Small rollers on a foam cutter turn on 625 bearings (5 x 16 x 5 mm), each held to a plate by an M5 screw. This part goes between the plate and the bearing.

It serves two places:
1. Eight belt idlers, 13 mm wide. The belt's middle must run 7.5 mm from the plate's face.
2. Four guide rollers, 8 mm wide, which must turn clear of their plate. Their tread, the middle 3 mm of the width, runs on the side of a rail, and must stay off the rail's slot, which begins 9.9 mm from the plate's face.

In both, the bearing sits at the middle of the roller's width. Its inner ring is 8.5 mm across outside, and the shields beside it must not be touched. The belt loads an idler sideways with up to 107 N. The screw is tightened to about 5 kN. One part for both places, please: 1,440 a year.

The belt fixes the length: 7.5 mm less half the bearing's 5 mm width leaves 5 mm. That puts the idler's edge 1 mm off its plate and the guide roller 3.5 mm off. The guide roller's tread ends 7.5 + 1.5 = 9 mm from the plate, 0.9 mm short of the rail's slot, so one length serves both.

The outside is 8 mm, just inside the inner ring's 8.5 mm. The spacer then clamps the ring over nearly its full face and stays off the shields. A 5.1 mm bore centres it on the screw.

The screw's preload decides the material. On the ring's 30 mm² it presses 5,000 / 30 = 168 MPa, which would crush a plastic sleeve. 6061-T6 yields at about 275 MPa. Clamped that hard, the faces hold the roller square against the belt's pull.

It is drilled and parted off 8 mm bright bar, with no second chucking.

CAD program (CadQuery, mm):

```python
"""Idler spacer."""

import cadquery as cq

IDLER_SPACER = 5
BUSH_BORE, BUSH_NOSE = 5.1, 8

result = cq.Workplane("XY").circle(BUSH_NOSE / 2).circle(BUSH_BORE / 2).extrude(IDLER_SPACER)
```
